This plate covers the front of a small indoor robot's box and must come off forward while the mast stands. From the box's middle (x right, y to the rear), it lies on side flanges from x ±102.5 to ±122.5 and on the mast bracket's flange (x ±90, y -35 to -15), and meets M4 threads at (±113.5, -150) and (±35, -26.5), and an M3 thread at (0, -150). The mast is 30 wide and 25 deep with its front at y -15, the wheels start at x ±125, the front wall's outer face is at y -159, and a rear cover starts at y 18.4. A switch bar and its two guards on top have M3 threads in their undersides at (-60, -4), (-25, -4), (-95 and -73, -18.5) and (-95 and -73, 10.5); the bar's 8 × 13 toggle body hangs through at (-84, -4), and its lamp lead needs a 6.5 mm grommet hole at (-37, -4). A hand leans on it with 200 N at (0, -80), 4.5 mm above a battery strap; one is needed a year.

The plate spans 205 mm between flanges and may not touch the strap 4.5 mm below. I take a 100 mm wide strip under 200 N. At 3 mm it sags 2.3 mm and sees 68 MPa; at 2 mm it would sag nearly 8 mm. So it is 3 mm 6061-T6, laser-cut, 245 mm wide and from y -160 to 18.

The mast decides the outline. A closed hole would trap the plate, so a notch 30.6 mm wide runs out to the rear edge, with 0.3 mm of play at the mast's front and sides.

The six screws for the switch bar and its guards come from below. Their holes are countersunk on the underside, so no heads hang down inside the box; the one at (-73, -18.5) would otherwise land on the mast bracket's flange and hold the plate up. The two M4 holes near the mast and the front M3 hole are countersunk on top, and the corner holes are plain. The toggle gets a 10 × 15 mm opening. Hands meet the outline whenever the plate is lifted, so both its edges are broken by 0.3 mm.

The part in CadQuery (millimetres):

```python
"""Deck plate."""

import cadquery as cq

CLEAR = {2: 2.4, 3: 3.4, 4: 4.5, 5: 5.5, 8: 9}
SINK = 2.24  # ISO 10642 head, in diameters
EDGE_BREAK = 0.3  # on the outline's edges, which a hand meets
BOX_W = 245
BOX_L = 320
PLATE = 3
CHANNEL_T = 3
WALL_X = BOX_W / 2 - CHANNEL_T
END_INSET = 1
CORNER_R = 2
END_Y = BOX_L / 2 - END_INSET - PLATE
BAR = 12  # square bar of posts and cleats
POST_X = WALL_X - BAR / 2
POST_Y = END_Y - BAR / 2
SEAM_Y = 18
SEAM_R = 1
MAST_W = 30
MAST_FRONT = -15
MAST_D = 25
MAST_PLAY = 0.3
BRACKET_HOLE_Y = 11.5
BRACKET_DECK_X = (-35, 35)
SWITCH_Y = -4
TOGGLE_X = -84
LAMP_X = -37
GUARD_PITCH = 22
TOGGLE_ROOM = (10, 15, 2.5)
SWITCH_SCREW_X = (-60, -25)
GUARD_SCREW_Y = 14.5
GROMMET_HOLE = 6.5
GUARD_X = [TOGGLE_X + s * GUARD_PITCH / 2 for s in (-1, 1)]
SIDES = (-1, 1)
BRACKET_DECK_BOLTS = [(x, MAST_FRONT - BRACKET_HOLE_Y) for x in BRACKET_DECK_X]
FRONT_POSTS = [(sx * POST_X, -POST_Y) for sx in SIDES]
CLEATS = [(0, -POST_Y), (0, POST_Y)]
SWITCH_BOLTS = [(x, SWITCH_Y) for x in SWITCH_SCREW_X] + [(x, SWITCH_Y + s * GUARD_SCREW_Y) for x in GUARD_X for s in SIDES]

TOP = cq.Workplane("XY", origin=(0, 0, PLATE))
UNDERSIDE = cq.Workplane(cq.Plane(origin=(0, 0, 0), xDir=(1, 0, 0), normal=(0, 0, -1)))  # its y points to -Y


def flush_holes(plate, side, d, points):
    return plate.copyWorkplane(side).pushPoints(points).cskHole(CLEAR[d], SINK * d, 90)


def toggle_room():
    width, length, radius = TOGGLE_ROOM
    return (
        cq.Workplane("XY", origin=(TOGGLE_X, SWITCH_Y, 0))
        .rect(width, length)
        .extrude(PLATE)
        .edges("|Z")
        .fillet(radius)
    )


def deck_half(start, end):
    return (
        cq.Workplane("XY", origin=(0, (start + end) / 2, 0))
        .rect(BOX_W, abs(end - start))
        .extrude(PLATE)
        .edges("|Z and >Y")
        .fillet(SEAM_R)
        .edges("|Z and <Y")
        .fillet(CORNER_R)
    )


DECK_FLUSH = {3: CLEATS[:1], 4: BRACKET_DECK_BOLTS}


def deck_outline():
    """Its notch is open to the rear, so it comes off forward with the mast and head in place."""
    notch = cq.Workplane("XY", origin=(0, MAST_FRONT - MAST_PLAY, 0)).box(
        MAST_W + 2 * MAST_PLAY, 2 * MAST_D, PLATE, centered=(True, False, False)
    )
    return deck_half(SEAM_Y, -BOX_L / 2).cut(notch)


plate = deck_outline().faces("|Z").edges().chamfer(EDGE_BREAK)
plate = plate.cut(toggle_room())
plate = plate.copyWorkplane(TOP).pushPoints(FRONT_POSTS).hole(CLEAR[4])
plate = plate.copyWorkplane(TOP).pushPoints([(LAMP_X, SWITCH_Y)]).hole(GROMMET_HOLE)
for d, points in DECK_FLUSH.items():
    plate = flush_holes(plate, TOP, d, points)
plate = flush_holes(plate, UNDERSIDE, 3, [(x, -y) for x, y in SWITCH_BOLTS])

result = plate
```
